At the foot of a 634 V battery string, 100 A has to turn from one contact socket into the one beside it. With the datum midway between them on the joint's plane, their M6-tapped tails face down at (0, ±30), z −18; each stands in a plastic box that reaches from x −10 to 10, with a slot along x, 20.6 mm wide and 3.6 mm high about z −19.5, for the conductor that also keeps the socket from dropping out. A signal insert of 10 × 26 mm hangs at the centre with its wires leaving downward from z −14, a guard leaves room from x −38 to 24 and y −67 to 67, and sockets, boxes and insert float together by 1.5 mm each way; 2,000 plinths a year need this conductor.

Both sockets float in one housing, so the conductor between them can be rigid. I cut it flat by laser from 3 mm copper ETP, without a bend. At 20 mm wide it carries 100/(20 × 3) = 1.7 A/mm² between its joints, and fits the slots with 0.3 mm on every side.

It is a U with two parallel arms, so one push along x brings both through their boxes. The arms end level with the boxes at x 10, and 6.6 mm holes take the M6 bolts.

A straight bar from socket to socket would lie across the signal wires. The cross piece therefore bows aside to x −24 on its centre line, which leaves 9 mm between its edge and the insert's outline.

The laps are tinned and stay bare for the bolted joints. The rest is coated with epoxy, because it is live and wires hang beside it.

The part in CadQuery (millimetres):

```python
"""Return link. Bows aside, clear of the signal insert's wires.
Origin: midway between the sockets, on the link's underside, which lies 21 below the joint's plane."""

import cadquery as cq

SIDES = (1, -1)
CLEAR = {3: 3.4, 4: 4.5, 5: 5.5, 6: 6.6, 16: 17.5}  # ISO 273 clearance holes
CONTACT_Y = 30
BAR_T = 3
SOCKET_BAR_W = 20
BOX_W = 20
LINK_BOW = 24

CONTACTS = [(0, s * CONTACT_Y) for s in SIDES]
SOCKET_LAP = BOX_W / 2


def bow(x, width, r):
    """A plate from x to the ends of the link, its two corners at x rounded."""
    return (
        cq.Workplane("XY", origin=(x, 0, 0))
        .box(SOCKET_LAP - x, width, BAR_T, centered=(False, True, False))
        .edges("|Z and <X")
        .fillet(r)
    )


outside = bow(-LINK_BOW - SOCKET_BAR_W / 2, 2 * CONTACT_Y + SOCKET_BAR_W, BAR_T + SOCKET_BAR_W)
inside = bow(-LINK_BOW + SOCKET_BAR_W / 2, 2 * CONTACT_Y - SOCKET_BAR_W, BAR_T)
holes = cq.Workplane("XY").pushPoints(CONTACTS).circle(CLEAR[6] / 2).extrude(BAR_T)

link = outside.cut(inside).cut(holes)

result = link
```
